Design the propeller shaft for a small underwater thruster. Stations count outward from the motor side of its bearing.

- A bearing, 4 mm bore and 5 mm wide, fills 0 to 5. It takes thrust both ways.
- Inboard is a coupling with a 4 mm bore, from 0 to -27, with a set screw at -15. The motor's own shaft comes out to -19.
- Two lip seals for a 4.5 mm shaft touch at stations 10 and 26. They are pushed on from the outer end after the shaft is in place, and must not be cut.
- An M4 nut sits at 29 to 32.2, and a propeller with an M4 insert 8 mm long follows it.

Torque is 0.07 N m, 0.12 at peak, at 5,000 rpm. Thrust is 12 N, and the sea adds 24 N inward. The outer end runs in salt water. We need 600 a year.

The outer end stands in sea water, so the shaft is 316 stainless, turned from bright bar, 58 mm long.

It is 4 mm through coupling and bearing. A groove at station 5 takes a clip, and behind the clip the diameter steps up to 4.5 mm. Inward load passes from that shoulder through the clip to the bearing; outward load passes through the coupling. At the groove's 3.2 mm floor, peak torque gives 16 x 120 / (π x 3.2³) = 19 MPa.

The seal track is 4.5 mm, larger than the M4 thread, so the lips can pass the thread on a thin fitting sleeve. They then climb a 14° ramp onto the track. Bearing seat and track are ground, and the track is polished to Ra 0.2 for the lips. The thread runs from 28 to 40. A flat 6 mm long at the inner end gives the set screw its hold.

The model, in CadQuery:

```python
"""Shaft."""

import cadquery as cq

SHAFT_D = 4
SHAFT_FROM = -18
SHAFT_TO = 40
SHAFT_FLAT = 1.6
TRACK_D, TRACK_RAMP = 4.5, (26.8, 27.8)  # the lips pass the M4 thread on a fitting sleeve, and ride up a 14 degree ramp onto their track
BEARING_W = 5
CLIP_GROOVE = (3.2, BEARING_W, BEARING_W + 0.65)  # DIN 6799


def groove(r, sizes, beyond=None):
    """From radius r down into a groove, and up again to the same radius or another."""
    floor, start, end = sizes
    return (r, start), (floor / 2, start), (floor / 2, end), (beyond or r, end)


r = SHAFT_D / 2
shaft = (
    cq.Workplane("XZ")
    .polyline([
        (0, SHAFT_FROM), (r - 0.3, SHAFT_FROM), (r, SHAFT_FROM + 0.3),
        *groove(r, CLIP_GROOVE, TRACK_D / 2),
        (TRACK_D / 2, TRACK_RAMP[0]), (r, TRACK_RAMP[1]),
        (r, SHAFT_TO - 0.5), (r - 0.5, SHAFT_TO), (0, SHAFT_TO),
    ])
    .close()
    .revolve(360, (0, 0), (0, 1))
    .rotate((0, 0, 0), (0, 0, 1), 180)
)
flat = cq.Workplane("XY").box(2, SHAFT_D, 12).translate((SHAFT_FLAT + 1, 0, SHAFT_FROM))

result = shaft.cut(flat)
```
